This bar sets an ironing board's height. It hangs on the legs' sliding axle and passes through a fixed channel to a pawl. Datum: axle centre, x toward the heel, z up.

- Axle: 9.5 mm, already welded into the legs, so its ends are closed. A slit bush, 11.05 mm outside, is pushed along it into the bar afterwards.
- Channel: 5 mm wide, 36 mm long, floor 1.2 mm thick with its top at z = -6.3, roof at z = 8.6. Its centre lies at x = 42 at full height and 358 folded; the bar must never leave it.
- At full height the bar stops against the channel's near end, at x = 23.6.
- Pawl: a 3 mm pin at z = 3.75. Locked positions: x = 86.3, 113.4, 138.1, 160.9, 181.9 and 201.4. Beyond these the pin must not touch.
- Pull: 500 N. Under load, a 230 N lift on the pin must not free it.
- Raising the top clicks from one position to the next.
- Room to x = 455.
- 100,000 a year.

Everything happens in one plane, so the bar is one stamping in 2.28 mm S355, zinc plated.

**Notches.** Each has an upright back that takes the pull and a lip that reaches 1.3 mm past the pin's centre. Load draws the pin under the lip. A 230 N lift bends the lip, 2.35 mm thick, with 230 x 1.55 / 2.1 = 170 MPa. The other side is a 25° ramp, up which the pin clicks.

**Section.** The bar is 14 mm deep, with 8.2 mm left under a notch. The 500 N pull acts above that section's middle, so tension and bending together give about 140 MPa.

**Eye.** A keyhole: the axle enters through a 9.8 mm slot from above, and the bush then fills the 11.2 mm hole and cannot leave by the slot. Only the 9.4 mm below the hole carries the pull there, at about 175 MPa.

**Ends.** A shoulder at x = 23.6 meets the channel's floor. The tail runs to x = 405, which is 29 mm past the channel when folded, and its top lies 1.25 mm below the pin.

CAD program (FreeCAD, mm):

```python
"""Notched bar."""

import math
import FreeCAD as App
import Part
from FreeCAD import Vector

HEIGHTS = range(780, 931, 30)
CLOTH = 0.5
FELT = 5
DECK_T = 0.46
PADDING = CLOTH + FELT
AXLE_DROP = 28  # top axles below the deck
DECK_UP = AXLE_DROP + DECK_T
TOP_UP = DECK_UP + PADDING  # ironing surface above the top axles
OUTER_LENGTH = 1146
INNER_LENGTH = 1059
CROSSING = 0.352
HINGE_X = 57
FOOT_Z = 16.6  # lower end of the legs' length, in the foot, above the floor
PLATE_T = 2.28  # the bar's thickness
CRANK_X = 475
CRANK_Z = 14.5
PIN_D = 3
BAR_LENGTH = 405
BAR_TOP = 8
BAR_BOTTOM = -6
BAR_TAIL = 1
EYE_R, EYE_HOLE, EYE_SLOT = 15, 11.2, 9.8
RAMP = 25
NOTCH_FLOOR = 4.8
OVERHANG = 1.3
OVERTRAVEL = 7
GUIDE_LENGTH = 36
PAWL_X = -38
PAWL_Z = -10.75


def cos(degrees):
    return math.cos(math.radians(degrees))


def tan(degrees):
    return math.tan(math.radians(degrees))


def crossing_drop(height):
    """How far the crossing axle lies below the top axles."""
    return (height - TOP_UP - FOOT_Z) * CROSSING


def leg_angle(length, drop):
    return math.degrees(math.asin(drop / (length * CROSSING)))


def cross_x(drop):
    return HINGE_X + OUTER_LENGTH * CROSSING * cos(leg_angle(OUTER_LENGTH, drop))


def slide_x(drop):
    return cross_x(drop) + INNER_LENGTH * CROSSING * cos(leg_angle(INNER_LENGTH, drop))


HIGHEST_DROP = crossing_drop(HEIGHTS[-1] + OVERTRAVEL)


def point(x, z):
    """A point on the bar's front side."""
    return Vector(x, -PLATE_T / 2, z)


def outline(corners):
    """A face through corners (x, z, radius)."""
    points = [point(x, z) for x, z, _ in corners]
    arcs = []
    for i, (_, _, radius) in enumerate(corners):
        corner = points[i]
        back = (points[i - 1] - corner).normalize()
        ahead = (points[(i + 1) % len(points)] - corner).normalize()
        half = back.getAngle(ahead) / 2
        reach = radius / math.tan(half)
        middle = (back + ahead).normalize() * (radius / math.sin(half) - radius)
        arcs.append((corner + back * reach, corner + middle, corner + ahead * reach))
    edges = []
    for i, (start, middle, end) in enumerate(arcs):
        edges.append(Part.LineSegment(arcs[i - 1][2], start).toShape())
        edges.append(Part.Arc(start, middle, end).toShape())
    return Part.Face(Part.Wire(edges))


def bar_outline():
    """The notched bar about its eye. Here x runs away from the heel, so the brief's x positions are negative.
    Load draws the pawl pin under a notch's overhang, where a lift on the pin cannot free it.
    Lifting the top takes the pin out, and it then clicks up the ramps."""
    pin = CRANK_Z + PAWL_Z
    back, floor, ledge = -PIN_D / 2 - 0.05, pin - PIN_D / 2 - 0.05, pin + PIN_D / 2 + 0.4
    notch = [(NOTCH_FLOOR + (BAR_TOP - floor) / tan(RAMP), BAR_TOP, 2), (NOTCH_FLOOR, floor, 2), (back, floor, 1.6), (back, ledge, 1.6),
             (OVERHANG, ledge, 0.5), (OVERHANG, BAR_TOP, 0.5)]
    notches = [(CRANK_X + PAWL_X + x - slide_x(crossing_drop(height)), z, r) for height in reversed(HEIGHTS) for x, z, r in notch]
    shoulder = CRANK_X + GUIDE_LENGTH / 2 - slide_x(HIGHEST_DROP)  # meets the guide at full height
    first = notches[-1][0] - 6  # behind the first tooth the tail runs clear of the pawl
    return outline([(shoulder, BAR_BOTTOM, 0.5), (shoulder, -EYE_R, 1), (EYE_R, -EYE_R, 13), (EYE_R, BAR_TOP, 5), *notches, (first, BAR_TOP, 2),
                    (first - (BAR_TOP - BAR_TAIL) / tan(RAMP), BAR_TAIL, 2), (-BAR_LENGTH, BAR_TAIL, 3), (-BAR_LENGTH, BAR_BOTTOM, 3)])


def eye_outline():
    """The eye is a keyhole that its bush shuts."""
    side = EYE_SLOT / 2
    mouth = math.sqrt((EYE_HOLE / 2) ** 2 - side ** 2)  # where the slot meets the hole
    hole = Part.Arc(point(-side, mouth), point(0, -EYE_HOLE / 2), point(side, mouth)).toShape()
    slot = Part.makePolygon([point(side, mouth), point(side, EYE_R), point(-side, EYE_R), point(-side, mouth)])
    return Part.Face(Part.Wire([hole, *slot.Edges]))


thickness = Vector(0, PLATE_T, 0)
bar = bar_outline().extrude(thickness).cut(eye_outline().extrude(thickness))

result = bar
Part.show(result)
```
